A tracked robot of up to 30 kg runs on two endless belts and steers by driving them at different speeds. Design the belt; 40 are needed a year, the same for left and right.

Sideways positions are measured outward from the hull's side plate.
- Two wheels, 158 mm across, 504 mm apart. Rim from 17 to 60.5 mm.
- Each wheel has 32 grooves, 5 mm deep, 7.5 mm wide at the mouth and 4 mm at the floor. Their pitch is 15.75 mm at 80.2 mm radius.
- A channel in the rim, from 46.7 to 53.8 mm and 18 mm deep, is free for guiding.
- Fixed rails face the belt's inside 74.3 mm above and below the axle line, the upper one from 0 to 10 mm and the lower one from 34 to 46 mm.
- The hub ends at 69 mm and must not stick out past the belt. The robot's limit is at 97 mm.
- The hull's lowest point is 60 mm below the axles and needs 25 mm of clearance.
- Pull up to 155 N; about 100 N sideways in turns. Grass, gravel, mud, rain.

Pitch comes first: if the belt stretches, its teeth climb out of the grooves. So TPU of 55 Shore D is moulded over a 66 mm wide layer of wound aramid cord, on the 80.2 mm pitch line. The mould's core carries the cords on ribs, which leave 1 mm grooves across the inside.

96 teeth at 15.75 mm make 1,512 mm, which fits two 32-tooth wheels 504 mm apart. The teeth are 4.5 mm high, so they stay off the groove floors and 0.2 mm off the rails.

Every second gap between teeth has a guide lug, 5.5 mm thick and 17 mm high. That leaves 0.8 mm to each side of the channel and 1 mm below. The lugs pass 1.5 mm outside the lower rail. If they were 5.5 mm thick right to the tip, a lug that comes in more than 0.8 mm to one side would land on the rim. So both sides of the rounded edge have a bevel, 1.5 mm wide and 4 mm high, which leads in a lug up to 2.3 mm off. It follows the edge down to the belt, because a lug enters the rim with its leading corner first.

The belt is 74 mm wide and ends 6 mm outside the hub. Its 3 mm body and 36 cleats, 9 mm high, lift the axle to 91 mm and the hull to 31 mm.

The model, in CadQuery:

```python
"""Belt.

The origin is midway between the axles, at the belt's inner edge, 1 mm outside the side plate. X points aft and Z outward.
HALF_WIDTH, BELT_X and LUG_X are measured from the robot's middle, which is 128 mm inside the plate's outer face.
"""

from math import degrees, pi
import cadquery as cq

HALF_WIDTH = 203
TOOTH_PITCH, WHEEL_TEETH, BELT_TEETH, CLEATS = 15.75, 32, 96, 36
BELT_LENGTH = BELT_TEETH * TOOTH_PITCH
WHEELBASE = (BELT_TEETH - WHEEL_TEETH) * TOOTH_PITCH / 2
AXLE_Y = WHEELBASE / 2
CORD_R = WHEEL_TEETH * TOOTH_PITCH / (2 * pi)
BELT_W, BELT_T, WHEEL_R = 74, 3, 79
BELT_X = HALF_WIDTH - BELT_W
CLEAT_H, CLEAT_ROOT, CLEAT_TIP, CLEAT_END_R, CLEAT_PHASE = 9, 5, 2.5, 5, -7.5
TOOTH_H, TOOTH_ROOT, TOOTH_TIP, TOOTH_END_R = 4.5, 6, 3, 3.5
LUG_X, LUG_T, LUG_W, LUG_H = 175.5, 5.5, 24, 17
LUG_BEVEL = 4, 1.5  # height and width; it leads the lugs into the wheels' channel
PLY_W, PLY_T, FLIGHT_W = 66, 0.6, 1  # the tension cords, and the mould's ribs that they are wound on


def on_belt(run):
    """The place on the belt's inside, run mm along its cord from the top of the front wheel, with Y pointing out."""
    half, run = divmod(run % BELT_LENGTH, BELT_LENGTH / 2)
    turn = degrees(max(run - WHEELBASE, 0) / CORD_R)
    return (
        cq.Location((0, 0, 0), (0, 0, 1), 180 * half)
        * cq.Location((min(run, WHEELBASE) - AXLE_Y, 0, 0), (0, 0, 1), -turn)
        * cq.Location((0, WHEEL_R, 0))
    )


def along_belt(body, runs):
    """Copies of a body at places along the belt."""
    return cq.Workplane("XY").newObject([body.val().moved(on_belt(run)) for run in runs])


def belt_loop(z, width, outer_r, inner_r):
    """A band around both wheels."""
    return (
        cq.Workplane("XY", origin=(0, 0, z))
        .slot2D(WHEELBASE + 2 * outer_r, 2 * outer_r)
        .slot2D(WHEELBASE + 2 * inner_r, 2 * inner_r)
        .extrude(width)
    )


def belt_rib(root, tip, height, end_r, margin):
    """A cleat or tooth across the belt, standing toward +Y, with its ends rounded off."""
    across = (
        cq.Workplane("XY", origin=(0, -2, margin))
        .box(2 * root, height + 2, BELT_W - 2 * margin, centered=(True, False, False))
        .edges("|X and >Y")
        .fillet(end_r)
    )
    return (
        cq.Workplane("XY")
        .polyline([(-root / 2, -1), (root / 2, -1), (root / 2, 0), (tip / 2, height), (-tip / 2, height), (-root / 2, 0)])
        .close()
        .extrude(BELT_W)
        .intersect(across)
    )


def make_belt_cord():
    """The wound cords, drawn as one ply"""
    return belt_loop((BELT_W - PLY_W) / 2, PLY_W, CORD_R + PLY_T / 2, CORD_R - PLY_T / 2)


def make_lug():
    """A guide lug with a round tip, bevelled all round but for the edge inside the belt."""
    height, width = LUG_BEVEL
    r = LUG_W / 2
    rim = [(r - height, 0), (r, width), (r, LUG_T - width), (r - height, LUG_T)]
    plane = cq.Plane(origin=(0, r - LUG_H, LUG_X - BELT_X), xDir=(1, 0, 0), normal=(0, -1, 0))
    tip = cq.Workplane(plane).polyline([(0, 0), *rim, (0, LUG_T)]).close().revolve(180, (0, 0, 0), (0, -1, 0))
    root = (
        cq.Workplane(plane)
        .polyline(rim + [(-x, z) for x, z in reversed(rim)])
        .close()
        .extrude(-(1 + LUG_H - r))
    )
    return root.union(tip)


cleat = belt_rib(CLEAT_ROOT, CLEAT_TIP, CLEAT_H, CLEAT_END_R, 0.5).translate((0, BELT_T, 0))
tooth = belt_rib(TOOTH_ROOT, TOOTH_TIP, TOOTH_H, TOOTH_END_R, 1.5).rotate((0, 0, 0), (0, 0, 1), 180)
lug = make_lug()
flight = cq.Workplane("XY", origin=(0, -1, 0)).box(
    FLIGHT_W, CORD_R - WHEEL_R + 1, BELT_W, centered=(True, False, False)
)

belt = (
    belt_loop(0, BELT_W, WHEEL_R + BELT_T, WHEEL_R)
    .union(along_belt(cleat, [CLEAT_PHASE + k * BELT_LENGTH / CLEATS for k in range(CLEATS)]))
    .union(along_belt(tooth, [(k + 0.5) * TOOTH_PITCH for k in range(BELT_TEETH)]))
    .union(along_belt(lug, [k * TOOTH_PITCH for k in range(1, BELT_TEETH, 2)]))
    .cut(make_belt_cord())
    .cut(along_belt(flight, [k * TOOTH_PITCH for k in range(0, BELT_TEETH, 2)]))
)

result = belt
```
